We need the body of a robot's second wrist joint, 4,000 a year. Datum: drive axis Z crosses side-port axis X.

- Port: ends at x = 73.3 on the previous joint's Ø65.9 spigot, with six radial M3 threads 3.5 mm from the end, one 8° out of step. It carries 28 N m. A rubber ring, 1 mm thick, is stretched over the last 7 mm and covers the screws.
- Reducer: Ø70, enters from a mouth at z = −52, seats at z = −22, eight M3 on Ø64.
- Stator: Ø50, z = −15 to −7, glued in; its rotor leaves a 0.6 mm air gap.
- Electronics: three M3 columns stand at z = −4.5, radius 30, at 60°, 180° and 300°.
- Brake pin: Ø5, slides along Z at radius 28.5, 90° from the port.
- Cap: Ø77 rim, crossing the axis at z = 23.5, rising 25° toward the port.

Wires pass from port to electronics. The lead of the reducer's encoder comes up to them too, at radius 32.5, 270° from the port (the brake pin is at 90°), and its plug needs a Ø8 hole. Motor heat must get out, and splashes stay out.

The body is a hollow T with three mouths and a bulkhead inside. Cast in a permanent mould in A356 it needs little machining, and the metal carries the motor's heat outward. A sand core forms the hollow: as cast, the port is Ø68 inside behind a Ø63 neck, and a steel core couldn't be drawn out. The drum is Ø77 with 3 mm walls, the port Ø76 with 4 mm walls, and a 5 mm round joins them.

The air gap rules the machining. The reducer's Ø70 bore and the stator's Ø50.08 seat are cut from the same mouth in one chucking, so they share an axis. A 6 mm bulkhead between them takes the reducer's screws.

Cast posts support the columns and hold the brake pin's guide hole, 15 mm deep. Two ribs help heat from the stator's sleeve to the skin, and a thin upright fence beside the port gives the wires something to be tied to.

The port ends in a collar with a Ø66 bore and six countersunk holes, one 8° out of step to match the spigot. At 28 N m each screw carries 28 / (6 × 0.033) = 141 N.

The model, in build123d:

```python
"""Long housing."""

import functools
from math import cos, hypot, radians, sin, tan
from types import SimpleNamespace
from build123d import *

WRIST_1_OFFSET = 126.7  # forearm's axis to this joint's drive axis
BOND = 0.04
DOWEL_TIGHT = 0.02
LEAD = 0.4  # lead-in chamfer
STOCK = 1.2  # on the machined faces of castings and sawn blanks
PITCH = {2: 0.4, 2.5: 0.45, 3: 0.5, 4: 0.7, 5: 0.8, 6: 1, 7.3: 1, 8: 1.25, 16: 1.5}
CLEAR = {2: 2.4, 3: 3.4, 4: 4.5, 5: 5.5, 6: 6.6}
SPOT_FACE = 8.5
POST_THREAD = 7.5
PLUG_HOLE = 8
SEAM_R = 58
SEAM_FLANGE_R, SEAM_NECK_R, SEAM_BORE_R = 46, 41, 36
SEAM_RIM, SEAM_FLANK = 2, 20  # flange thickness at its edge, and its flank's angle
SEAM_ROOT = SEAM_RIM + (SEAM_FLANGE_R - SEAM_NECK_R) * tan(radians(SEAM_FLANK))
SEAM_SHOULDER, SEAM_PILOT = 6.2, 8
NECK_ROUND, PORT_WALL, GUSSET = 1, 9, 5  # both corners of the neck, the wall behind it, and its gussets
TEETH, TOOTH_HIGH, TOOTH_TIP = 20, 1.2, 4.8
TOOTH_TURNS, TOOTH_PRESS = [360 * k / TEETH for k in range(1, TEETH)], 0.007  # one tooth is left out, so that a seam closes in one position only
RIDGE_R, RIDGE_HIGH, RIDGE_ROOT = 39.5, TOOTH_HIGH - 0.1, TOOTH_TIP / 2 + TOOTH_HIGH + TOOTH_PRESS  # both flanks bear, so the seam has no backlash
BAND_THICK = 1
WRIST_SEAM = SimpleNamespace(r=38, bore=33, wide=7, screws=6, d=3, length=8, sink=6)
ODD_SCREW = 8  # one screw stands so many degrees out of step, so that a seam closes in one position only
LARGE = SimpleNamespace(
    name="Large", r=59, wall=3.5, port_r=SEAM_R, blend=6, mouth=-62, slide_r=52.5, rim=38.5, rim_slope=21,
    cap_top=68, cap_slope=4, cap_round=10, cap_wall=2.2, bead=2, post_at=49.5, posts=(50, 140, 220, 310),
    # reducer, size 25
    gear_r=55, seat=-24, plate_under=-28, ring_top=-31, ring_under=-55, race_r=41, roller=3.5, pitch_r=31.8, mesh=(-64, -54),
    bolt_at=51, bolts=12, bolt_d=4, bolt_length=40, bulkhead=10, track=(-61, -57),
    # motor and shaft
    stator_r=35, gap_r=25.5, stack=(-15, 3), winding=5, stator_rim=2, rotor_r=17, sleeve=4, deck=6, phase_wire=1.8,
    low_bearing=(50, 65, 7), low_at=-76, top_bearing=(35, 47, 7), top_at=-34, collar_r=27, cam_r=21, neck_r=19.5, tail_r=15, bore_r=13,
    # brake, encoder and electrics
    pin_at=43, washer_r=21, star_r=21, lug_r=41.6, lug_root=9, lug_blend=12, lock_r=21, code_r=(17.5, 22), board_r=54, cover_r=35, socket_at=44, riser_at=50, guide_r=12, guide_wall=1.5,
    ribs=(30, 120, 180, 240, 330), phase_turn=165, link_wire=1.8, link_bay=5.6,
    sockets={"port": (19, "Link"), "axis": (341, "Link"), "motor": (190, "Large motor"), "brake": (112, "Brake"), "encoder": (258, "Sensor"),
             "port bus": (34, "Bus"), "axis bus": (326, "Bus"), "wrists": (292, "Wrist link")},
    waves=4, wave_thick=0.6, preload=280, rated=67, peak=150)
SMALL = SimpleNamespace(
    name="Small", r=38.5, wall=3, port_r=WRIST_SEAM.r, blend=5, mouth=-52, slide_r=33.3, rim=23.5, rim_slope=25,
    cap_top=54, cap_slope=3, cap_round=8, cap_wall=1.8, bead=2, post_at=30, posts=(60, 180, 300),
    # reducer, size 14
    gear_r=35, seat=-22, plate_under=-25, ring_top=-27.4, ring_under=-41.5, race_r=25, roller=2, pitch_r=17.8, mesh=(-47, -40),
    bolt_at=32, bolts=8, bolt_d=3, bolt_length=25, bulkhead=6, track=(-47, -43.5),
    # motor and shaft
    stator_r=25, gap_r=17.5, stack=(-15, -7), winding=4, stator_rim=1.6, rotor_r=9.5, sleeve=3.5, deck=-4.5, phase_wire=1.4,
    low_bearing=(25, 32, 4), low_at=-56, top_bearing=(20, 27, 4), top_at=-28, collar_r=13.6, cam_r=12, neck_r=11, tail_r=8.5, bore_r=7,
    # brake, encoder and electrics
    pin_at=28.5, washer_r=12, star_r=12, lug_r=26.3, lug_root=5, lug_blend=4, lock_r=13, code_r=(10.5, 14), board_r=34.3, cover_r=18, socket_at=26.5, riser_at=32.5, guide_r=6.4, guide_wall=1,
    ribs=(135, 225), phase_turn=240, link_wire=1.5, link_bay=4.5,
    sockets={"port": (20, "Wrist link"), "axis": (340, "Wrist link"), "motor": (207, "Motor"), "brake": (122, "Brake"), "encoder": (253, "Sensor"),
             "port bus": (39, "Bus"), "axis bus": (321, "Bus")},
    waves=3, wave_thick=0.4, preload=75, rated=7.8, peak=28)
SMALL_OUTPUT = 53.4  # crossing of the axes to the next collar's end
LONG_PORT = WRIST_1_OFFSET - SMALL_OUTPUT
PIN_TURN = 90
READER_TURN = 270
PIN_D = 5
PIN_HOLE = 15
PIN_BUSH_D, PIN_BUSH = 8, 12  # DIN 179, in large joints
FENCE_THICK = 3.5
FENCE_HIGH = 18
WIRE_GAP = 0.2
UP, DOWN = (Align.CENTER, Align.CENTER, Align.MIN), (Align.CENTER, Align.CENTER, Align.MAX)
TO_X, FLIP = Rot(0, 90, 0), Rot(180, 0, 0)


def polar(r, turn, z=0):
    return (r * cos(radians(turn)), r * sin(radians(turn)), z)


def spread(count, start=0):
    return [start + 360 * k / count for k in range(count)]


def broken(points):
    """A closed outline's points; a positive third number breaks that corner by so much."""
    out = []
    for k, (r, z, *edge) in enumerate(points):
        cut = max([0, *edge])
        for q in (points[k - 1], points[(k + 1) % len(points)]) if cut else ():
            step = cut / hypot(q[0] - r, q[1] - z)
            out.append((r + (q[0] - r) * step, z + (q[1] - z) * step))
        out += [] if cut else [(r, z)]
    return out


def spin(points, mode=Mode.ADD, axis=Axis.Z):
    """Revolves an outline of (radius, height) about Z or X; a negative third number rounds that corner."""
    with BuildSketch(Plane.XZ if axis == Axis.Z else Plane.ZX) as outline:
        with BuildLine():
            Polyline(*broken(points), close=True)
        make_face()
        for r, z, *edge in points:
            if edge and edge[0] < 0:
                fillet(outline.vertices().sort_by_distance((r, z, 0))[0], -edge[0])
    revolve(outline.sketch, axis, mode=mode)


def turned(points):
    with BuildPart() as part:
        spin(points)
    return part.part


def ring(inner, outer, low, high):
    return [(inner, low), (outer, low), (outer, high), (inner, high)]


def lifted(points, by):
    return [(r, z + by, *edge) for r, z, *edge in points]


def drilled(d, depth):
    """A hole down from each current location."""
    Cylinder(d / 2, depth, align=DOWN, mode=Mode.SUBTRACT)


def tapped(d, depth):
    """A blind thread down from each current location, drilled two pitches deeper."""
    drilled(d, depth)
    drilled(d - PITCH[d], depth + 2 * PITCH[d])


def slanted(height, slope):
    """A plane through the axis at that height, rising toward the side port."""
    return Plane(Pos(0, 0, height) * Rot(0, -slope, 0))


def wires_wide(s):
    """The three link wires side by side."""
    return 3 * s.link_wire + 2 * WIRE_GAP


def plug_hole(s):
    return Pos(polar(s.gear_r - PLUG_HOLE / 2 - 0.5, READER_TURN, s.seat)) * FLIP


def bolt_turns(s):
    return spread(s.bolts, 180 / s.bolts)


def seam_screws(seam):
    """Where the heads of a screwed seam lie, each with its z pointing outward."""
    first, *others = spread(seam.screws, 180 / seam.screws)
    return [Rot(0, 0, turn) * Pos(seam.r - BAND_THICK - 0.3, 0, -seam.wide / 2) * TO_X for turn in (first + ODD_SCREW, *others)]


def collar_holes(seam, place):
    shank, deep = CLEAR[seam.d] / 2, seam.bore - seam.r
    hole = turned([(0, deep), (shank, deep), (shank, shank - seam.sink / 2), (seam.sink / 2 + 1.4, 1.4), (0, 1.4)])
    with Locations(*[place * head * Rot(0, 0, 45) for head in seam_screws(seam)]):
        add(hole, mode=Mode.SUBTRACT)


def face_teeth(ridges):
    """The radial grooves of a clamped seam, or the ridges that fill them."""
    high, root = (RIDGE_HIGH, RIDGE_ROOT) if ridges else (TOOTH_HIGH, TOOTH_TIP / 2 + TOOTH_HIGH)
    with BuildPart() as teeth:
        with BuildSketch(*[Plane(Rot(0, 0, turn) * Plane.YZ.offset(SEAM_BORE_R - 1).location) for turn in TOOTH_TURNS]):
            Polygon((-root, 0), (high - root, -high), (root - high, -high), (root, 0), align=None)
        extrude(amount=SEAM_FLANGE_R - SEAM_BORE_R + 2)
        if ridges:
            spin(ring(RIDGE_R, SEAM_FLANGE_R, -high, 0), Mode.INTERSECT)
    return teeth.part


def clamp_neck():
    """A grooved clamp flange from its shoulder to its face."""
    return [(SEAM_NECK_R, -SEAM_SHOULDER, -NECK_ROUND), (SEAM_NECK_R, -SEAM_ROOT, -NECK_ROUND), (SEAM_FLANGE_R, -SEAM_RIM), (SEAM_FLANGE_R, 0)]


def clamp_end_cut():
    """What the lathe takes off a casting's clamped end."""
    return [(SEAM_R + 2, -SEAM_SHOULDER), *clamp_neck(), (SEAM_BORE_R, 0, LEAD), (SEAM_BORE_R, -SEAM_PILOT - 1), (0, -SEAM_PILOT - 1), (0, 5), (SEAM_R + 2, 5)]


def collar_cut(seam):
    """What the lathe takes off a casting's screwed end."""
    return [(seam.r + 2, -seam.wide), (seam.r - BAND_THICK, -seam.wide), (seam.r - BAND_THICK, 0), (seam.bore, 0, LEAD), (seam.bore, -seam.wide), (0, -seam.wide), (0, 5), (seam.r + 2, 5)]


@functools.cache
def housing_skin(name, port):
    """The outside of a joint housing as cast."""
    s = LARGE if name == "Large" else SMALL
    with BuildPart() as skin:
        spin(ring(0, s.r, s.mouth - STOCK - 10, s.cap_top + 10))
        Cylinder(s.port_r, port + 10, rotation=(0, 90, 0), align=UP)
        fillet(skin.edges().filter_by(GeomType.BSPLINE), s.blend)
        split(bisect_by=slanted(s.rim, s.rim_slope), keep=Keep.BOTTOM)
        split(bisect_by=Plane.XY.offset(s.mouth - STOCK))
        split(bisect_by=Plane.YZ.offset(port + STOCK), keep=Keep.BOTTOM)
        if s is LARGE:
            spin(ring(SEAM_FLANGE_R + STOCK, s.port_r + 10, port - SEAM_SHOULDER + STOCK, port + 5), Mode.SUBTRACT, Axis.X)
    return skin.part


@functools.cache
def housing_room(name, port):
    """The hollow of a joint housing as cast, running out through its three mouths."""
    s = LARGE if name == "Large" else SMALL
    inner, floor = s.r - s.wall, s.seat + s.bulkhead
    with BuildPart() as room:
        spin([(0, s.mouth - 10), (s.gear_r - STOCK, s.mouth - 10), (s.gear_r - STOCK, s.seat - STOCK), (s.stator_r - STOCK, s.seat - STOCK),
              (s.stator_r - STOCK, s.stack[1] - STOCK), (s.stator_r - s.stator_rim - 0.6, s.stack[1] - STOCK), (s.stator_r - s.stator_rim - 0.6, s.deck),
              (s.stator_r + s.sleeve, s.deck), (s.stator_r + s.sleeve, floor, 1), (inner, floor, 1), (inner, s.cap_top + 10), (0, s.cap_top + 10)])
        with BuildPart():  # the side port
            if s is LARGE:
                spin([(0, 0), (s.port_r - 4, 0), (s.port_r - 4, port - SEAM_SHOULDER - PORT_WALL, -3), (0, port - SEAM_SHOULDER - PORT_WALL)], axis=Axis.X)
                with BuildSketch(Plane.YZ):  # gussets behind the clamp flange
                    with Locations(*[Rot(0, 0, turn) * Pos(SEAM_BORE_R + 12, 0) for turn in (0, 36, 144, 180)]):
                        Rectangle(20, GUSSET)
                extrude(amount=port, mode=Mode.SUBTRACT)
                spin(ring(0, SEAM_BORE_R - STOCK, 0, port + 10), axis=Axis.X)
            else:
                spin([(0, 10), (s.port_r - 4, 10), (s.port_r - 4, port - 13), (WRIST_SEAM.bore - 1.5, port - 9.5), (WRIST_SEAM.bore - 1.5, port + 10), (0, port + 10)], axis=Axis.X)
            spin([(0, s.mouth), (s.r - 0.2, s.mouth), (s.r - 0.2, floor + 2), (inner - 3, floor + 2), (inner - 3, s.cap_top), (0, s.cap_top)], Mode.SUBTRACT)
        with BuildSketch(Plane.XY.offset(floor - 1)):  # posts for the board and the brake pin
            with Locations(*[Rot(0, 0, turn) * Pos((s.stator_r + 1 + s.r) / 2, 0) for turn in (*s.posts, PIN_TURN)]):
                Rectangle(s.r - s.stator_r - 1, 8)
            if s is LARGE:
                with Locations(polar(s.pin_at, PIN_TURN)):
                    Circle(PIN_BUSH_D / 2 + 3)
        extrude(amount=s.deck + STOCK - floor + 1, mode=Mode.SUBTRACT)
        with BuildSketch(Plane.XY.offset(floor - 1)):  # ribs that lead the motor's heat to the skin
            with Locations(*[Rot(0, 0, turn) * Pos((s.stator_r + 1 + s.r) / 2, 0) for turn in s.ribs]):
                Rectangle(s.r - s.stator_r - 3, 3)
        extrude(amount=s.deck - 2 - floor, mode=Mode.SUBTRACT)
        with Locations((s.riser_at - (s.link_wire + FENCE_THICK) / 2, 0, floor - 1)):  # the link wires' fence
            Box(FENCE_THICK, wires_wide(s) + 1, s.deck + FENCE_HIGH - floor + 1, align=UP, mode=Mode.SUBTRACT)
    return room.part


def housing_bore(s):
    """Reducer pilot and stator seat, from the mouth inward, cut in one chucking."""
    return [(s.gear_r, s.mouth, LEAD), (s.gear_r, s.seat), (s.stator_r + BOND, s.seat, LEAD), (s.stator_r + BOND, s.stack[1]),
            (s.stator_r - s.stator_rim + 0.5, s.stack[1]), (s.stator_r - s.stator_rim + 0.5, s.deck + 2)]


s = SMALL
port = LONG_PORT

with BuildPart() as part:
    add(housing_skin(s.name, port))
    add(housing_room(s.name, port), mode=Mode.SUBTRACT)
    spin([(0, s.mouth - 5), (s.r + 20, s.mouth - 5), (s.r + 20, s.mouth), *housing_bore(s), (0, s.deck + 2)], Mode.SUBTRACT)
    if s is LARGE:
        spin(lifted(clamp_end_cut(), port), Mode.SUBTRACT, Axis.X)
        add(Pos(port, 0, 0) * TO_X * face_teeth(False), mode=Mode.SUBTRACT)
    else:
        spin(lifted(collar_cut(WRIST_SEAM), port), Mode.SUBTRACT, Axis.X)
        collar_holes(WRIST_SEAM, Pos(port, 0, 0) * TO_X)
    with Locations(*[Pos(polar(s.bolt_at, turn, s.seat)) * FLIP for turn in bolt_turns(s)]):
        tapped(s.bolt_d, s.bulkhead + 1.5)
    with Locations(plug_hole(s)):
        drilled(PLUG_HOLE, s.deck - s.seat)  # the output encoder's lead
    with Locations(*[polar(s.post_at, turn, s.deck) for turn in s.posts]):
        Cylinder(SPOT_FACE / 2, 3, align=UP, mode=Mode.SUBTRACT)  # spot faces
        tapped(3, POST_THREAD)
    with Locations(polar(s.pin_at, PIN_TURN, s.deck)):
        Cylinder(SPOT_FACE / 2, 3, align=UP, mode=Mode.SUBTRACT)
        drilled(PIN_D, PIN_HOLE)
        if s is LARGE:
            drilled(PIN_BUSH_D - DOWEL_TIGHT, PIN_BUSH)
            with Locations((0, 0, -PIN_BUSH)):  # the drill's point
                Cone(0, PIN_BUSH_D / 2 - 0.1, 0.3 * PIN_BUSH_D, align=DOWN, mode=Mode.SUBTRACT)

result = part.part
```
